Each pole of a 2,000 A switch feeds its load through two parallel conductors. This is the inner one. It leads from an upward terminal over the switch and down to the cable lugs behind. Origin: the terminal's upper end, in the conductor's middle plane; y to the rear, z up.

- Current: 1,000 A continuous. A fault pushes it sideways with 8.8 kN per metre.
- Both ends: DIN 43673 pattern for a 100 mm bar, M12. The terminal is lapped by 80; the cable end is at y 160.5, z -420.
- M10 supports at y 160.5, z -77.5 and -302.5, and an M10 brace on the part above the switch, at y 81.5, z 20.
- Neighbouring poles are 126 apart; keep at least 20 between bare metal.
- All holes must meet those of the outer conductor.
- 1,200 a year.

A 100 x 8 copper bar carries 1,000 A at 1.25 A/mm², and at 1.7 across two bolt holes. It fits the DIN pattern as it is, and leaves 26 mm to the next pole.

The bar rises 100 mm from its lapped end, runs 160.5 back and comes down 440, all along its middle line. Two bends make that from one piece, so there is no bolted joint at the corners to warm up. Their inside radius is 12 mm, one and a half times the thickness.

The fault force acts across the 100 mm width, where the bar is stiff. Between supports 225 apart it causes 8.8 × 225² / 8 = 55,700 N mm, or 4 MPa.

Bending scatters by more than a bolt's clearance, so the bar is bent first and drilled afterwards: 13.5 for M12 at both ends, and 11 for the supports and the brace.

The part in CadQuery (millimetres):

```python
"""Inner load bar."""

import cadquery as cq

BOTH = (-1, 1)
CLEAR = {3: 3.4, 4: 4.5, 5: 5.5, 6: 6.6, 8: 9, 10: 11, 12: 13.5}
CROSS_RAIL = (40, 60)
SWITCH_Y = 22
SWITCH_Z = 1000
DECK = 150
GENERATOR_Y = SWITCH_Y + DECK / 2
SWITCH_RAIL_Z = 112.5
BASE_SHEET = 3
TERMINAL, TERMINAL_END = 15, 190
BAR, BAR_WIDTH, BAR_BEND = 8, 100, 12
BAR_HOLES = [(x * 25, along) for along in (20, 60) for x in BOTH]  # DIN 43673 bar end 100
BAR_LAP = 80
BAR_OFFSET, PACK = (TERMINAL + BAR) / 2, TERMINAL / 2 + BAR  # middle and outer face of a bar, from the middle of its pair
INSULATOR = 50
ARCH_BRACE_Y = 190
SWITCH_RAIL_Y = SWITCH_Y + DECK + BASE_SHEET + CROSS_RAIL[0] / 2
LOAD_Y = SWITCH_RAIL_Y + CROSS_RAIL[0] / 2 + INSULATOR + PACK
BRIDGE_Z = SWITCH_Z + 210
LOAD_END = 770

JOINT_HIGH = SWITCH_Z + TERMINAL_END
LOAD_POST_Z = [SWITCH_Z + s * SWITCH_RAIL_Z for s in BOTH]


def holes(diameter, places, plane, origin):
    """Cylinders through the thickness of a bar whose middle is at origin."""
    return (
        cq.Workplane(plane, origin=origin)
        .pushPoints(places)
        .circle(diameter / 2)
        .extrude(BAR / 2, both=True)
    )


def bar_end(end, way):
    return [(x, end + way * along) for x, along in BAR_HOLES]


def arched_bar(reach, top, end):
    """A bar that rises from an upper terminal, whose end is at z = 0, runs back by reach and comes down to end."""
    t = BAR / 2
    return (
        cq.Workplane("YZ")
        .polyline([
            (-t, -BAR_LAP),
            (-t, top + t),
            (reach + t, top + t),
            (reach + t, end),
            (reach - t, end),
            (reach - t, top - t),
            (t, top - t),
            (t, -BAR_LAP),
        ])
        .close()
        .extrude(BAR_WIDTH / 2, both=True)
        # inside of the bends, then outside
        .edges("|X and >>Z[-2]").fillet(BAR_BEND)
        .edges("|X and >Z").fillet(BAR_BEND + BAR)
        .cut(holes(CLEAR[12], bar_end(0, -1), "XZ", (0, 0, 0)))
        .cut(holes(CLEAR[12], bar_end(end, 1), "XZ", (0, reach, 0)))
    )


def load_bar(reach, top, end, start):
    posts = [(0, z - JOINT_HIGH) for z in LOAD_POST_Z]
    return (
        arched_bar(reach, top, end)
        .cut(holes(CLEAR[10], posts, "XZ", (0, reach, 0)))
        .cut(holes(CLEAR[10], [(0, ARCH_BRACE_Y - start)], "XY", (0, 0, top)))
    )


result = load_bar(
    reach=LOAD_Y - GENERATOR_Y - 2 * BAR_OFFSET,
    top=BRIDGE_Z - JOINT_HIGH,
    end=LOAD_END - JOINT_HIGH,
    start=GENERATOR_Y + BAR_OFFSET,
)
```
